- Job: turn a small robot's head, 5:1 from a steel pinion, quietly.
- Heights are from the table, positions from the swivel axis.
- Pinion: 15 teeth, module 0.5, 20°, profile shift +0.2, 22.6 mm away, at 8.0 to 11.8.
- Head's hollow stem: 9.97 mm across, ending at 11.3 in two legs, 4 mm wide in y about y = 0.3. Two 1.7 × 6 screws at x ±3.3 come from below. A plug passes between the legs through a slot of 3.2 × 7.6.
- Wave washer, 10.2 × 12.6 mm, pressed to 0.7 under a bearing ring at 13.7.
- Loose stop ring round the axis: bore 13.2, at 6.15 to 7.65. Its tab reaches radius 17.5, is 30° wide and swings 33° each way about the point opposite home. The head must stop at 186° each way.
- Home magnet, 3 × 2 mm, at radius 14.9. Home is at 312°, anticlockwise from +x seen from above.
- Drive 50 mN m, through a slip clutch in the motor's gearbox; a hand can twist with 1 N m against the stop. Up to 60 °C.
- 30,000 a year.

A 5:1 ratio on 15 teeth gives 75. Acetal runs quietly on steel and moulds with fine teeth. The shift of -0.2 matches the pinion's.

The gear is a 1.2 mm web with a toothed rim 3.3 mm high. Its hub rises to 13.0, which leaves the washer its 0.7 mm. The stem's legs stand in a socket that is off centre like them, so the gear fits only one way round; the screws pull them onto a floor 1.5 mm thick, their heads in a recess below.

The stop angle sets the lug: 180 + 33 - 186 = 27 degrees is half of lug and tab together, so the lug is 24 degrees wide. It also houses the magnet, held by two heat-staked pips.

At 1 N m the legs press with about 160 N each on 4 mm² of socket wall, or 40 MPa. That is the most loaded spot, and needs a test at 60 °C.

CAD program (FreeCAD, mm):

```python
"""Turntable gear."""

import FreeCAD as App
import Part
from FreeCAD import Vector
from math import acos, cos, degrees, pi, radians, sin, tan

DRAFT = 1
SMALL_CLEAR = 2
MODULE, PRESSURE_ANGLE, SHIFT, BACKLASH = 0.5, 20, 0.2, 0.12
GEAR_TEETH = 75
BEARING_BORE = 10
STEM_PLAY = 0.03
GEAR_Z, GEAR_W, GEAR_WEB, GEAR_RIM_R = 8.1, 3.3, 1.2, 16.7
COLLAR_D, COLLAR_Z, HUB_D, HUB_TOP_Z, HUB_RECESS_D, HUB_FLOOR_Z, HUB_SCREW_X = 12.4, 6.7, 13.2, 13, 10.2, 9.8, 3.3
STEM_Z = 11.3
LEG_W = 4
LEG_Y = 0.3
LEG_PLAY = 0.05
CABLE_WAY = (3.2, 7.6, 1)  # passes a JST SH plug, 2.8 x 5, with its wires folded
SWIVEL_MOTOR_ANGLE = 187
STOP_LUG_R = (12.6, 17.5)
STOP_LUG_ARC = 24
STOP_LUG_Z = 6.4
MAGNET_R, MAGNET_D, MAGNET_H, PIP_W, PIP_H = 14.9, 3, 2, 1.6, 0.5
TAB_ANGLE = 132
HOME_ANGLE = TAB_ANGLE + 180
Z_AXIS = Vector(0, 0, 1)


def polar(r, angle, z=0):
    return Vector(r * cos(radians(angle)), r * sin(radians(angle)), z)


def line(a, b):
    return Part.LineSegment(a, b).toShape()


def arc(a, b, c):
    return Part.Arc(a, b, c).toShape()


MAGNET = App.Placement(polar(MAGNET_R, HOME_ANGLE, GEAR_Z + GEAR_WEB), App.Rotation(Z_AXIS, HOME_ANGLE))


def post(d, tip, root, draft=DRAFT):
    """A drafted round post, d across at its tip."""
    radii = (d / 2, d / 2 + abs(root - tip) * tan(radians(draft)))
    return Part.makeCone(*(radii if tip < root else radii[::-1]), abs(root - tip), Vector(0, 0, min(tip, root)))


def disc(d, z0, z1, x=0):
    return Part.makeCylinder(d / 2, z1 - z0, Vector(x, 0, z0))


def tooth_row(teeth, shift, count, first=0, z=0):
    """The edges of count involute teeth, anticlockwise from the one at the angle first."""
    pitch_r, alpha = MODULE * teeth / 2, radians(PRESSURE_ANGLE)
    base_r, root_r, tip_r = pitch_r * cos(alpha), pitch_r + MODULE * (shift - 1.25), pitch_r + MODULE * (shift + 1)
    thick = MODULE * (pi / 2 + 2 * shift * tan(alpha)) - BACKLASH / 2

    def half(r):
        roll = acos(min(base_r / r, 1))
        return degrees(thick / 2 / pitch_r + tan(alpha) - alpha - tan(roll) + roll)

    flank, edges = (root_r, (root_r + tip_r) / 2, tip_r), []
    for k in range(count):
        at = first + k * 360 / teeth
        rise = [polar(r, at - half(r), z) for r in flank]
        fall = [polar(r, at + half(r), z) for r in reversed(flank)]
        edges += [
            line(polar(root_r, at - 180 / teeth, z), rise[0]),
            arc(*rise),
            line(rise[-1], fall[0]),
            arc(*fall),
            line(fall[-1], polar(root_r, at + 180 / teeth, z)),
        ]
    return edges


def sector(radii, start, angle, z):
    """The face between two radii, over an arc."""
    inner, outer = ([polar(r, a, z) for a in (start, start + angle / 2, start + angle)] for r in radii)
    return Part.Face(Part.Wire([arc(*inner), line(inner[2], outer[2]), arc(*reversed(outer)), line(outer[0], inner[0])]))


def rounded_rectangle(length, width, r, z):
    corners = []
    for sx, sy, start in ((1, 1, 0), (-1, 1, 90), (-1, -1, 180), (1, -1, 270)):
        centre = Vector(sx * (length / 2 - r), sy * (width / 2 - r), z)
        corners.append([centre + polar(r, start + a) for a in (0, 45, 90)])
    edges = []
    for k, corner in enumerate(corners):
        edges += [arc(*corner), line(corner[2], corners[(k + 1) % 4][0])]
    return Part.Wire(edges)


def cable_way(z0, z1):
    """The slot through the hub, widening a little from z0 to z1."""
    length, width, r = CABLE_WAY
    grow = (z1 - z0) * tan(radians(0.5))
    return Part.makeLoft([
        rounded_rectangle(length, width, r, z0),
        rounded_rectangle(length + 2 * grow, width + 2 * grow, r + grow, z1),
    ], True, True)


def leg_socket(r):
    """The slot for the stem's legs, flared at its top and rounded at its ends."""
    w, flare = LEG_W / 2 + LEG_PLAY, 0.3
    outline = [
        (-w, STEM_Z), (w, STEM_Z), (w, HUB_TOP_Z - flare), (w + flare, HUB_TOP_Z),
        (-w - flare, HUB_TOP_Z), (-w, HUB_TOP_Z - flare), (-w, STEM_Z),
    ]
    profile = Part.Face(Part.makePolygon([Vector(-HUB_D / 2, LEG_Y + y, z) for y, z in outline]))
    return profile.extrude(Vector(HUB_D, 0, 0)).common(disc(2 * r, STEM_Z, HUB_TOP_Z))


def make_turntable_gear():
    """The stem's legs stand in a socket in its hub, and are screwed tight on its floor; the hub's rim carries the wave washer. Its lug holds the home magnet under two heat-staked pips."""
    web_top, socket_r = GEAR_Z + GEAR_WEB, (BEARING_BORE - STEM_PLAY) / 2 + LEG_PLAY
    teeth = Part.Wire(tooth_row(GEAR_TEETH, -SHIFT, GEAR_TEETH, SWIVEL_MOTOR_ANGLE, GEAR_Z))
    gear = Part.Face(teeth).extrude(Vector(0, 0, GEAR_W))
    gear = gear.cut(post(2 * GEAR_RIM_R, web_top, GEAR_Z + GEAR_W))

    outline = [(0, COLLAR_Z), (COLLAR_D / 2 - 0.3, COLLAR_Z), (COLLAR_D / 2, COLLAR_Z + 0.3), (COLLAR_D / 2, GEAR_Z), (0, GEAR_Z), (0, COLLAR_Z)]
    collar = Part.Face(Part.makePolygon([Vector(r, 0, z) for r, z in outline])).revolve(Vector(0, 0, 0), Z_AXIS, 360)
    gear = gear.fuse(collar).fuse(post(HUB_D, HUB_TOP_Z, web_top)).removeSplitter()

    gear = gear.cut(post(HUB_RECESS_D, HUB_FLOOR_Z, COLLAR_Z))
    gear = gear.cut(leg_socket(socket_r))
    gear = gear.cut(cable_way(HUB_FLOOR_Z, HUB_TOP_Z))
    for x in (HUB_SCREW_X, -HUB_SCREW_X):
        gear = gear.cut(disc(SMALL_CLEAR - 0.1, HUB_FLOOR_Z, STEM_Z, x))

    lug = sector(STOP_LUG_R, HOME_ANGLE - STOP_LUG_ARC / 2, STOP_LUG_ARC, GEAR_Z).extrude(Vector(0, 0, STOP_LUG_Z - GEAR_Z))
    gear = gear.fuse(lug).removeSplitter()

    pocket_r = MAGNET_D / 2 + 0.05
    gear = gear.cut(disc(2 * pocket_r, -MAGNET_H, 0).transformed(MAGNET.toMatrix()))
    pip = Part.makeBox(PIP_W, PIP_W, PIP_H, Vector(pocket_r + 0.1 - PIP_W / 2, -PIP_W / 2, 0))
    for angle in (90, 270):
        gear = gear.fuse(pip.rotated(Vector(0, 0, 0), Z_AXIS, angle).transformed(MAGNET.toMatrix()))
    return gear.removeSplitter()


result = make_turntable_gear()
Part.show(result)
```
